- The lowest board on each slope of a small garden roof. It sheds rain, and people rest a hand on it.
- It lies on two rafters, each 12 mm thick, with centres 380 mm apart. Their outer faces, 392 mm apart, are covered later by trim, so nothing may stick out past them.
- Measure up the slope from the rafters' lower ends, where the slat must finish flush.
- The next board up leaves the rafters' top at 71.4 mm and rises towards the eave at 11.5° to them. Its lower edge is at 36 mm. It must rest on this slat's upper edge and overlap it by at least 5 mm.
- Load: 50 N downwards at mid-span.
- Outdoors, wet and dry by turns.
- 10,000 a year.

Width and thickness are tied together, because the upper edge has to meet the sloping board above: thickness = (71.4 − width) × tan 11.5°.

- At 5 mm thick the slat would be 47 mm wide, and 50 N at mid-span would stress it to 24 MPa.
- At 7 mm it would be 37 mm wide, with an overlap of only 1 mm.
- At 6 mm it is 42 mm wide, overlaps by 6 mm and sees 50 × 380 / 4 / 252 = 19 MPa. I take this one. Damp spruce has some margin over that, to be proved by a load test.

It is planed spruce strip, sawn to 392 mm in bundles, with a plain rectangular section.

A single nail holds each end, so the slat can swell across its width. The nails are only 6 mm from the ends, so 1.1 mm pilots are drilled to prevent splits. They are 10 mm from the upper edge and centred on the rafters.

The part in FreeCAD (millimetres):

```python
"""Eave slat. y runs down the slope from its upper edge, so the rafters' lower ends are at y = 42; z = 0 is the rafters' top."""

import FreeCAD as App
import Part
from FreeCAD import Vector

NAIL_PILOT = 1.1
ROOF_L = 392
GABLE_T = 12
SLAT_T = 6
EAVE_W = 42
SLAT_NAIL = 10
GABLE_X = (ROOF_L - GABLE_T) / 2

width = EAVE_W
length = ROOF_L

board = Part.makeBox(length, width, SLAT_T, Vector(-length / 2, 0, 0))
for x in (-GABLE_X, GABLE_X):
    board = board.cut(Part.makeCylinder(NAIL_PILOT / 2, SLAT_T + 2, Vector(x, SLAT_NAIL, -1)))

result = board
Part.show(result)
```
